- Job: calm the vibration of a ski's steel edge and take up shear between steel and resin.
- Datum: seam x = 0, tail y = 0, running face z = 0.
- Below it: the outer edge, with its top at z = 1.7, running from y = 62 to 1,515. Its outer line runs in shallow waves from 143 mm off the seam near the tail, to 133.5 at the waist, to 153 near the nose.
- Measured inward from that line, the edge has a solid head and root to 2.3 mm, tooth stems to 5 mm, and cross bars from 5 to 7 mm. Resin must reach the bars to lock them.
- Above it: a glass ply wetted with epoxy. The strip may lift it at most 0.3 mm off the steel.
- The ski curves up at both ends.
- Snow and water, -30 to 40 °C.
- 1,500 a year.

The strip has to cover the steel without keeping resin from the teeth's bars, so its width is the main choice. I make it 4.5 mm, measured in from the ski's outline. That covers the solid head and root and 2.2 mm of the stems, and stops 0.5 mm short of the bars.

Rubber gives the soft layer between steel and glass. At 0.2 mm it stays inside the 0.3 mm allowed and adds little height for the ply above to bridge.

It runs the edge's full length, from 62 to 1,515 mm. The piece is cut flat from foil, following the curved outline, and laid over the form. Rubber this thin follows the rise at nose and tail without being shaped first.

The part in CadQuery (millimetres):

```python
"""Right damping strip."""

import math
import cadquery as cq

LENGTH, REACH = 1580, 170
OUTLINE = [(0, 0, 0), (36, 2, 250), (120, 20, 68), (144, 97, 220), (138, 290, 5000), (136.5, 380, 3500), (132, 525, 4500),
           (135.5, 690, 4500), (136.5, 845, 5000), (149.5, 1085, 6000), (153.5, 1308, 750), (143.5, 1424, 680),
           (118, 1508, 200), (95, 1564, 45), (20, 1578, 200), (0, LENGTH, 0)]
ROCKER = [(-10, 31, 0), (92, 1.1, 450), (180, 0, 3800), (1233, 0, 20000), (1410, 1, 820), (LENGTH + 10, 54, 0)]
BASE_T = 1.2
RUBBER_T = 0.2
FLANGE_T = 0.5
EDGE_H, LOWER_T = BASE_T + FLANGE_T, FLANGE_T + RUBBER_T
TIE_Z = BASE_T + LOWER_T
OUTER_W = 7
EDGE_SPAN = (62, 1515)
RUBBER_W = 4.5


def rounded(corners, off=0):
    """Lines and tangent arcs along corners (u, v, radius), moved to the left by off."""
    points = [cq.Vector(u, v) for u, v, _ in corners]
    ways = [(b - a).normalized() for a, b in zip(points, points[1:])]
    lefts = [cq.Vector(-w.y, w.x) * off for w in ways]
    edges, here = [], points[0] + lefts[0]
    for k in range(1, len(points) - 1):
        reach = corners[k][2] * math.tan(ways[k - 1].getAngle(ways[k]) / 2)
        start, end = points[k] - ways[k - 1] * reach + lefts[k - 1], points[k] + ways[k] * reach + lefts[k]
        edges += [cq.Edge.makeLine(here, start), cq.Edge.makeTangentArc(start, ways[k - 1], end)]
        here = end
    return cq.Wire.assembleEdges([*edges, cq.Edge.makeLine(here, points[-1] + lefts[-1])])


def crossing(wire, axis, value):
    """The point and the direction of a wire where its coordinate (0 for x, 1 for y) reaches a value."""
    low, high = 0.0, 1.0
    for _ in range(50):
        middle = (low + high) / 2
        if wire.positionAt(middle).toTuple()[axis] < value:
            low = middle
        else:
            high = middle
    return wire.positionAt(low), wire.tangentAt(low)


def profile(plane, corners, off=0):
    """The area between a rounded path and the straight line that joins its ends."""
    path = rounded(corners, off)
    closed = cq.Wire.assembleEdges([*path.Edges(), cq.Edge.makeLine(path.endPoint(), path.startPoint())])
    sketch = cq.Workplane(plane)
    return sketch.add(closed.moved(sketch.plane.location)).toPending()


def layer(low, high):
    """The slab between two levels above the running face, wider than the board."""
    above = profile("YZ", ROCKER, high).extrude(REACH, both=True)
    return profile("YZ", ROCKER, low).extrude(REACH, both=True).cut(above)


def area(inset=0):
    """The right ski from above, with its outer side moved in."""
    return profile("XY", OUTLINE, inset).extrude(REACH)


def past(y):
    """All between y and the nearer tip, from above; its border crosses the ski's outer side squarely."""
    way = math.copysign(1, y - LENGTH / 2)
    knee, along = crossing(rounded(OUTLINE, OUTER_W), 1, y)
    _, slope = crossing(rounded(ROCKER), 0, y)
    far, tip = knee + cq.Vector(along.y, -along.x * slope.x ** 2) * (2 * OUTER_W), y + way * REACH
    return (
        cq.Workplane("XY")
        .polyline([(-OUTER_W, knee.y), (knee.x, knee.y), (far.x, far.y), (far.x, tip), (-OUTER_W, tip)])
        .close()
        .extrude(REACH)
    )


def rim(near, far, ends=EDGE_SPAN):
    """A band along the outer side, from near to far inside it."""
    band = area(near).cut(area(far))
    for y in ends:
        band = band.cut(past(y))
    return band


result = rim(0, RUBBER_W).intersect(layer(EDGE_H, TIE_Z))
```
